Hinge friction, then vacuum, keeps a plasma cleaner's door shut. A catch may be added later, and this part will carry its keeper beside the door.

Positions count from the lower right corner of the chamber's flange, on the front panel's face.
- Panel: 1.5 mm sheet with two 4.5 mm holes, 9 mm to the right and 16.25 and 46.25 mm up. Screws come from behind.
- Door: its front face lies 25.5 mm before the panel under vacuum. The keeper's seat must be level with it within 0.2 mm. Vented, the door lies on its O-ring, 1 mm further out.
- Keeper: two M3 screws, 45 mm apart, in line with the panel's holes and centred on them.
- Gap to flange and door: at least 0.5 mm.
- The lower end lines up with the flange's lower edge.
- Pull on the keeper: 40 N, away from the panel.
- Make 150 a year, for use in room air.

A plain block does this job: aluminium 6061-T6, milled from flat bar, tapped from both faces and tumbled.

Its 25.4 mm depth brings the keeper's seat to 0.1 mm behind the door's face under vacuum. Vented, the door's face is 1.1 mm before the seat, and the catch must allow for that step. The width is 16 mm. Centred on holes 9 mm from the flange, it leaves a gap of 9 - 8 = 1 mm. The height of 62.5 mm puts the lower end on the flange's edge, since the holes' middle is 31.25 mm up. The hole pattern is symmetrical, so the block fits either way up.

The M4 threads at the back are 10 mm deep; a 10 mm screw through the panel uses 8.5 mm of them. The keeper's M3 threads are 8 mm deep. The core holes, 11.75 and 9.25 mm, add up to less than the block's depth, so the two sets can't meet.

Strength decides nothing here: 40 N on two M4 screws of 8.8 mm² is about 2 MPa.

CAD program (build123d, mm):

```python
"""Catch block. The origin is the middle of its back, on the panel's face: 9 to the right of the flange's lower right corner and 31.25 above it. Z is up, and -Y points out of the panel."""

from build123d import *

UP = (0, 0, 1)
FRONT = (0, -1, 0)
BACK = (0, 1, 0)
RIGHT = (1, 0, 0)
CUT = Mode.SUBTRACT
PITCH = {3: 0.5, 4: 0.7, 5: 0.8, 6: 1}
CORE_RUN = 2.5  # pitches of core hole beyond a blind thread
CATCH_W = 16
CATCH_H = 62.5
CATCH_L = 25.4
CATCH_HOLES = 45
CATCH_SCREWS = 30
CATCH_TAP = 10
KEEPER_TAP = 8


def facing(point, way=UP, across=None):
    return Plane(origin=point, z_dir=way, x_dir=across or (BACK if way[0] else RIGHT))


def at(point, way=UP, across=None):
    """The place of a piece whose own z axis points along way."""
    return Location(facing(point, way, across))


def span(size, middle=0):
    return middle - size / 2, middle + size / 2


def block(xs, ys, zs, mode=Mode.ADD):
    with Locations((min(xs), min(ys), min(zs))):
        Box(*(abs(b - a) for a, b in (xs, ys, zs)), align=Align.MIN, mode=mode)


def rods(d, starts, way, length, mode=Mode.ADD):
    with Locations(*[at(p, way) for p in starts]):
        Cylinder(d / 2, length, align=(Align.CENTER, Align.CENTER, Align.MIN), mode=mode)


def drill(d, starts, way, depth):
    rods(d, starts, way, depth, CUT)


def tap(d, starts, way, depth):
    """Blind metric threads with their deeper core holes."""
    drill(d - PITCH[d], starts, way, depth + CORE_RUN * PITCH[d])
    drill(d, starts, way, depth)


with BuildPart() as spacer:
    block(span(CATCH_W), (-CATCH_L, 0), span(CATCH_H))
    tap(3, [(0, -CATCH_L, z) for z in span(CATCH_HOLES)], BACK, KEEPER_TAP)
    tap(4, [(0, 0, z) for z in span(CATCH_SCREWS)], FRONT, CATCH_TAP)

result = spacer.part
```
